A mower's cutter turns at 2,300 rpm on a vertical engine shaft. This part carries its two swinging knives. The datum is the shaft's axis.

- Above it: a hub with an 80 mm face, a 36 mm spigot 5 mm long, and two M8 tapped holes, 31 mm from the axis on opposite sides, at right angles to the line of the knives.
- Below it: a washer whose 36 mm pilot enters 4 mm.
- Knife pivots: 250 mm from the axis, opposite each other. Each is a hard bush whose spigot, 15.9 mm in diameter and 9 mm long, enters from below. A nut with a 26 mm flange clamps it from above.
- Each knife is 5 mm thick, runs 1 mm below the carrier and pulls outward with 6.3 kN. The engine gives 31 N m.
- It must run in balance, among stones and wet grass.
- 300 a year.

The spigots settle the thickness. Hub and washer together enter 9 mm, and so do the knife bushes. At 10 mm the screws and nuts clamp the plate and not the spigots' ends.

The outline tapers from 90 mm at the middle, which covers the hub's face, to 60 mm round the pivots. Less mass outside means less pull. Half the carrier weighs 1.5 kg and pulls with about 11.4 kN; a knife adds 6.3 kN, and its bush, bolt and nut, about 0.1 kg, add 1.5 kN. Across the middle, the 36.3 mm hole and two 9 mm holes leave 357 mm², so the tension is about 54 MPa. The knives pull 5 + 1 + 2.5 = 8.5 mm below the plate's mid-thickness and so bend it with 6,300 × 8.5 = 53,550 N mm. On 35.7 × 10² / 6 = 595 mm³ that adds 90 MPa, if the hub gives no help. At 144 MPa in all, S355 leaves a reserve for blows from stones. Each bush presses on its seat with (6,300 + 1,500) / (15.9 × 9) = 55 MPa.

The shape is laser-cut and symmetrical. The 16 mm pivot seats are reamed in one jig, because one gram too much at 250 mm already pulls with 15 N. Edges are broken by 0.3 mm.

The part in build123d (millimetres):

```python
"""Blade carrier."""

import math
from build123d import *

EDGE_BREAK = 0.3  # brushed onto the cut edges that a hand meets
CLEAR = {3: 3.4, 4: 4.5, 5: 5.5, 6: 6.6, 8: 9, 10: 11, 12: 13}  # clearance holes
CUTTER_SPIGOT = (36, 5)
CUTTER_BOLT_R = 31
CARRIER_W, CARRIER_T, KNIFE_R = 80, 10, 250
KNIFE_W = 60
KNIFE_SEAT_D = 16
SIDES = (1, -1)  # right, left


def sin(a):
    return math.sin(math.radians(a))


def cos(a):
    return math.cos(math.radians(a))


def step(p, length, angle):
    return (p[0] + length * cos(angle), p[1] + length * sin(angle))


def bearing_of(p, q):
    return math.degrees(math.atan2(q[1] - p[1], q[0] - p[0]))


def tangents(circles):
    """The heading of the belt that leaves each of the circles (u, v, radius), anticlockwise round them."""
    return [bearing_of(a, b) + math.degrees(math.asin((a[2] - b[2]) / math.dist(a[:2], b[:2]))) for a, b in zip(circles, circles[1:] + circles[:1])]


def wrap(*circles, grow=0):
    """The sketch that a belt encloses round circles (u, v, radius), listed anticlockwise."""
    ways = tangents(circles)
    with BuildSketch() as sketch:
        with BuildLine():
            for k, circle in enumerate(circles):
                ahead = circles[(k + 1) % len(circles)]
                ThreePointArc(*[step(circle, circle[2] + grow, ways[k - 1] - 90 + u * ((ways[k] - ways[k - 1]) % 360)) for u in (0, 0.5, 1)])
                Line(step(circle, circle[2] + grow, ways[k] - 90), step(ahead, ahead[2] + grow, ways[k] - 90))
        make_face()
    return sketch.sketch


def holes(points, diameter, plane=Plane.XY):
    """Through holes, square to the plane."""
    with Locations(*[plane.location * Pos(*p) for p in points]):
        Cylinder(diameter / 2, 2000, mode=Mode.SUBTRACT)


def break_edges(part, thickness, size):
    """Chamfers the outline and the windows of a sheet piece on both faces."""
    if size:
        normals = {}
        for face in part.faces():
            for edge in face.edges():
                normals.setdefault(edge, []).append(face.normal_at(edge @ 0.5))
        broad = part.faces().filter_by(GeomType.PLANE).filter_by(lambda face: 2 * face.area > thickness * face.outer_wire().length)
        chamfer([edge for edge in broad.edges() if not edge.is_closed and abs(Vector.dot(*normals[edge])) < 0.5], size)


edge = EDGE_BREAK

with BuildPart() as part:
    extrude(wrap((0, 0, CARRIER_W / 2 + 5), (KNIFE_R, 0, KNIFE_W / 2)), amount=CARRIER_T)
    mirror(about=Plane.YZ)
    holes([(0, 0)], CUTTER_SPIGOT[0] + 0.3)
    holes([(0, v * CUTTER_BOLT_R) for v in SIDES], CLEAR[8])
    holes([(u * KNIFE_R, 0) for u in SIDES], KNIFE_SEAT_D)
    break_edges(part, CARRIER_T, edge)

result = part.part
```
